- Driven arm of a parallel robot, from motor shaft to elbow, 203.2 mm between the axes, which must be parallel.
- Shaft: 11.98 mm, with a 4 mm key standing 1.5 mm out. Torque up to 12 N m, reversing, without any play.
- Elbow: a 6.34 mm pin. Bearing rings clamp the arm's end between them, 28.6 mm apart.
- Two bars join the elbow beyond the pin. Their inner faces are 25.4 mm apart, 23.1 at their eyes, and they must fold down beside the arm until the inner angle is 41°.
- A forked link, 19 mm thick, joins the bars to the pin and folds with them. The arm's end lies between its ears, 29.6 mm apart; from 11 mm beyond the pin they close in to 23.6, and from 19 mm on a crosspiece joins them.
- A 5 mm reference pin crosses above the arm, 25.4 mm out from the shaft and 43.5 up. With the arm against it, the arm must stand at about 46°.
- Moving mass counts: keep below 0.4 kg.
- 15 a year.

Parallel axes and no play ask for one solid piece. The arm is milled from a 6061 bar, with both bores reamed in one set-up.

The reference pin settles the thickness. Its centre lies 12 mm from the arm's centre line at 46°, so half the arm is 9.5 mm and the whole 19. Twelve newton metres then give only 12,000 / (28.6 × 19² / 6) = 7 MPa; stiffness is what the section buys.

A key alone would rattle under a reversing load. The hub is therefore split by a 1.6 mm slit and closed by two M6 screws, 14 mm apart, and thickened to 25.4 mm for them. The keyway lies opposite the slit.

Near the elbow the arm steps down to 10 mm thick for the last 25 mm, and to 22 mm wide behind the eye. At the full 28.6 mm the neck would stand in the way of the folding bars. The 10 mm lets the link's crosspiece fold over the neck, with 0.3 mm to spare at 41°. The eye itself keeps the full 28.6 mm for the bearing rings.

The model, in CadQuery:

```python
"""The driven arm, laid level: the shaft's axis is y through the origin, x runs to the elbow, and z points to the side of the reference pin."""

import cadquery as cq

IN = 25.4
LEAD = 0.3  # lead-in chamfer of bores and shaft ends
ENTRY = 0.5  # lead-in chamfer of what slides into a fork, slot or pocket
CLEAR = {3: 3.4, 4: 4.5, 5: 5.5, 6: 6.6, 8: 9.0}
ARM = 8 * IN
END_D = 12
KEY_W = 4
KEY_OUT = 1.8
ARM_W, ARM_T = 9 / 8 * IN, 0.75 * IN
HUB_END, NECK_L = 22, 25
NECK_R = 4  # the cutter's radius at the step
CLAMP_T, CLAMP_BACK, CLAMP_FRONT, CLAMP_SLIT = IN, 19, 12, 1.6  # the hub's thickness, its reach behind and before the shaft's axis, and its slit
CLAMP_SCREW_X, CLAMP_SCREW_SPACING = -13, 14
EYE_T = 10
WAIST_W, WAIST_FROM = 22, 7  # lets the bars fold down beside the eye's neck
HINGE_BEARING = (IN / 4, IN / 2, 4.76, 8.2, 13.9, 1.14)  # FR188: bore, outside, width, inner ring, flange, its thickness

CLAMP_SCREWS = [(CLAMP_SCREW_X, y) for y in (-CLAMP_SCREW_SPACING / 2, CLAMP_SCREW_SPACING / 2)]

NECK_X = ARM - NECK_L

arm = (
    cq.Workplane("XZ")
    .moveTo(-CLAMP_BACK, -CLAMP_T / 2)
    .lineTo(CLAMP_FRONT, -CLAMP_T / 2)
    .lineTo(HUB_END, -ARM_T / 2)
    .lineTo(NECK_X, -ARM_T / 2)
    .lineTo(NECK_X, -EYE_T / 2 - NECK_R)
    .tangentArcPoint((NECK_X + NECK_R, -EYE_T / 2), relative=False)
    .lineTo(ARM, -EYE_T / 2)
    .threePointArc((ARM + EYE_T / 2, 0), (ARM, EYE_T / 2))
    .lineTo(NECK_X + NECK_R, EYE_T / 2)
    .tangentArcPoint((NECK_X, EYE_T / 2 + NECK_R), relative=False)
    .lineTo(NECK_X, ARM_T / 2)
    .lineTo(HUB_END, ARM_T / 2)
    .lineTo(CLAMP_FRONT, CLAMP_T / 2)
    .lineTo(-CLAMP_BACK, CLAMP_T / 2)
    .close()
    .extrude(ARM_W / 2, both=True)
)

# waist
waist_x = ARM - (NECK_L + WAIST_FROM) / 2
waist_y = (WAIST_W + ARM_W) / 2
arm = arm.cut(
    cq.Workplane("XY")
    .pushPoints([(waist_x, -waist_y), (waist_x, waist_y)])
    .box(NECK_L - WAIST_FROM, ARM_W, ARM_T)
)
arm = (
    arm.edges()
    .filter(lambda e: e.Center().x > ARM - WAIST_FROM + 1 and abs(e.Center().y) > ARM_W / 2 - 0.01)
    .chamfer(ENTRY)
)

# bores of the shaft and the elbow
for x, d in ((0, END_D), (ARM, HINGE_BEARING[0])):
    arm = arm.cut(cq.Workplane("XZ").center(x, 0).circle(d / 2).extrude(ARM_W, both=True))
arm = arm.faces("<Y or >Y").edges("%CIRCLE").filter(lambda e: e.IsClosed()).chamfer(LEAD)

# keyway and clamp slit
arm = arm.cut(cq.Workplane("XY").box(END_D / 2 + KEY_OUT, ARM_W, KEY_W, centered=(False, True, True)))
arm = arm.cut(
    cq.Workplane("XY")
    .box(CLAMP_BACK, ARM_W, CLAMP_SLIT, centered=(False, True, True))
    .translate((-CLAMP_BACK, 0, 0))
)

# clamp screws: threaded above the slit, clear below it
screws = cq.Workplane("XY", origin=(0, 0, -CLAMP_T / 2)).pushPoints(CLAMP_SCREWS)
arm = arm.cut(screws.circle(6 / 2).extrude(CLAMP_T))
arm = arm.cut(screws.circle(CLEAR[6] / 2).extrude(CLAMP_T / 2))

result = arm
```
